Three rectifier packs in a motor drive deliver their positive current to a common bar, which lies well above them. One conductor per pack must bridge the height and support the bar.

- From the pack's terminal face to the bar's underside is 27.3 mm. The bar also rests on a choke lead at that level, so the three must match in height.
- The terminal's face is 13 x 12 mm, with an M5 thread in its middle. One long M5 screw clamps bar, conductor and terminal together.
- The packs take turns: each carries 100 A for a third of the time.
- Live edges of other polarity lie 13.5 mm from the screw's axis on two opposite sides, and need 5.5 mm of air.
- The surrounding air reaches an estimated 70 °C.
- Number needed: 12,000 a year.

A plain tube round the screw does everything asked: it carries the current, takes the clamping force and needs no fixing of its own.

The outside is 12 mm, the shorter side of the terminal, so the whole end face makes contact. It leaves 13.5 - 6 = 7.5 mm to the live edges on either side. The bore is 5.5 mm, to clear the M5 screw. What remains is 0.785 x (12² - 5.5²) = 89 mm² of copper, and 100 A through it is 1.1 A/mm².

Copper tube is bought in lengths, sawn and faced at both ends. Facing matters more than the saw cut: it makes the ends square, for full contact, and brings all three sleeves to 27.3 mm, so that the bar is not bent as its screws are tightened. The sleeves are then deburred and tinned, which keeps the contact faces from oxidising in warm air.

CAD program (OpenSCAD, mm):

```openscad
// Rectifier sleeve.

$fn = 96;

DECK_Z = 92;
PACK = [20, 93, 30];
PACK_TOP = DECK_Z + PACK[2];
CORE_Z = 66;
STACK = 78;
BOBBIN_WALL = 2.3;
BAR_T = 3;
START_Z = STACK + BOBBIN_WALL;
INLET_Z = CORE_Z + START_Z + BAR_T;

outside = 12;
bore = 5.5;  // M5 clearance hole
length = INLET_Z - PACK_TOP;

module ring(outside, bore) {
    difference() {
        circle(d = outside);
        circle(d = bore);
    }
}

linear_extrude(height = length)
    ring(outside, bore);
```
